- Seals the lead's exit from a servo that meets puddles and mud, and eases the wires' bend.
- Datum: outer face of the end wall (x = 0, outward positive); z from the servo's underside.
- Notch in the 1.1 thick wall: floor z 2.0, 5.4 wide there, sides opening 3 degrees, open at the seam, z 5.8.
- The middle case closes it from above, with a spigot down to z 4.8 whose face is at x -1.15.
- A seam ring of 0.5 cord crosses the notch in a groove 0.4 deep and 0.6 wide, next to the spigot.
- Three joined 1.2 wires, side by side, centred at z 3.3.
- Outside, at most 1.4 proud and below z 5, so that the servo can be tipped into its bay. Inside, free to x -2.6.
- 20,000 a year.

The grommet has to fill a tapered notch, hug three wires and let the seam ring pass, so it is moulded to shape in NBR.

It is 0.15 mm larger than the notch at floor and sides, and stands 0.1 mm above the seam, so closing the case squeezes it all round. A step in its top continues the ring's groove from wall to wall; without it the seam would leak at both edges of the notch.

The wires run through three 1.0 mm bores, joined by a 0.4 mm slit for the webs between them. A slide in the mould forms this hole.

An inner flange, 0.9 mm thick and 7.2 mm wide, and an outer nose of the same width hold the wall between them, so a pull on the lead can't draw the grommet out. The nose stands 1.2 mm proud and ends at z 4.45, within the room for tipping.

The part in FreeCAD (millimetres):

```python
"""Grommet. Squeezed into the cover's notch by the middle case, it carries the seam ring's rebate across; x = 0 is the end wall."""

import math
import FreeCAD as App
import Part
from FreeCAD import Vector

LOWER_SEAM = 5.8
WALL = 1.1
SPIGOT, SPIGOT_PLAY = 1.0, 0.05
SEAL_DEPTH = 0.4
REBATE_WIDTH = 0.6
MIDDLE_UNDER = LOWER_SEAM - SPIGOT
WIRE_D = 1.2
LEAD_Z, NOTCH_WIDTH, NOTCH_FLOOR, NOTCH_DRAFT = 3.3, 5.4, 2.0, 3  # the lead leaves low, so that the case can be tipped into its bay
GROMMET_FLANGE, GROMMET_NOSE, NOSE_HEIGHT, GROMMET_SQUEEZE, WIRE_GRIP, WIRE_WEB = 0.9, 1.2, 2.3, 0.15, 0.1, 0.4


def lean(height, angle):
    return height * math.tan(math.radians(angle))


def notch(x, grown, top):
    """The section of the grommet's notch, which opens upward, grown at its sides and floor."""
    floor, half = NOTCH_FLOOR - grown, NOTCH_WIDTH / 2 + grown
    mouth = half + lean(top - floor, NOTCH_DRAFT)
    corners = [(-half, floor), (half, floor), (mouth, top), (-mouth, top), (-half, floor)]
    return Part.Face(Part.makePolygon([Vector(x, y, z) for y, z in corners]))


def rounded_rectangle(x, z, width, height, radius):
    """The outline of a rounded rectangle across x, centred at height z."""
    a, b = width / 2 - radius, height / 2 - radius
    arcs = []
    for cy, cz, start in ((a, b, 0), (-a, b, 90), (-a, -b, 180), (a, -b, 270)):
        angles = [math.radians(start + turn) for turn in (0, 45, 90)]
        arcs.append([Vector(x, cy + radius * math.cos(t), z + cz + radius * math.sin(t)) for t in angles])
    edges = []
    for i, arc in enumerate(arcs):
        edges.append(Part.Arc(*arc).toShape())
        edges.append(Part.LineSegment(arc[2], arcs[(i + 1) % 4][0]).toShape())
    return Part.Wire(edges)


def ribbon_hole(x):
    """Three bores that hug the wires, and the slit for the webs between them."""
    radius, half = WIRE_D / 2 - WIRE_GRIP, WIRE_WEB / 2
    reach = math.sqrt(radius**2 - half**2)  # from a bore's axis to where the slit meets it

    def point(y, z):
        return Vector(x, y, LEAD_Z + z)

    def arc(a, b, c):
        return Part.Arc(point(*a), point(*b), point(*c)).toShape()

    def line(a, b):
        return Part.LineSegment(point(*a), point(*b)).toShape()

    side = WIRE_D - reach
    return Part.Face(Part.Wire([
        arc((-side, half), (-WIRE_D - radius, 0), (-side, -half)),
        line((-side, -half), (-reach, -half)),
        arc((-reach, -half), (0, -radius), (reach, -half)),
        line((reach, -half), (side, -half)),
        arc((side, -half), (WIRE_D + radius, 0), (side, half)),
        line((side, half), (reach, half)),
        arc((reach, half), (0, radius), (-reach, half)),
        line((-reach, half), (-side, half)),
    ]))


under, inside, width = NOTCH_FLOOR - GROMMET_SQUEEZE, -WALL - SPIGOT_PLAY, NOTCH_WIDTH + 2 * GROMMET_FLANGE

grommet = notch(inside, GROMMET_SQUEEZE, LOWER_SEAM + WIRE_GRIP).extrude(Vector(-inside, 0, 0))
rebate = Part.makeBox(WALL, width, SPIGOT, Vector(REBATE_WIDTH - 2 * WALL, -width / 2, LOWER_SEAM - SEAL_DEPTH))
grommet = grommet.cut(rebate)

flange_height = MIDDLE_UNDER + WIRE_GRIP - under
flange = Part.Face(rounded_rectangle(inside, under + flange_height / 2, width, flange_height, 0.5))
flange = flange.extrude(Vector(-GROMMET_FLANGE, 0, 0))

inset = lean(GROMMET_NOSE, 3)
nose = Part.makeLoft([
    rounded_rectangle(0, LEAD_Z, width, NOSE_HEIGHT, 0.6),
    rounded_rectangle(GROMMET_NOSE, LEAD_Z, width - 2 * inset, NOSE_HEIGHT - 2 * inset, 0.6 - inset),
], True, True)

grommet = grommet.multiFuse([flange, nose]).removeSplitter()
grommet = grommet.cut(ribbon_hole(-5).extrude(Vector(10, 0, 0))).removeSplitter()

result = grommet
Part.show(result)
```
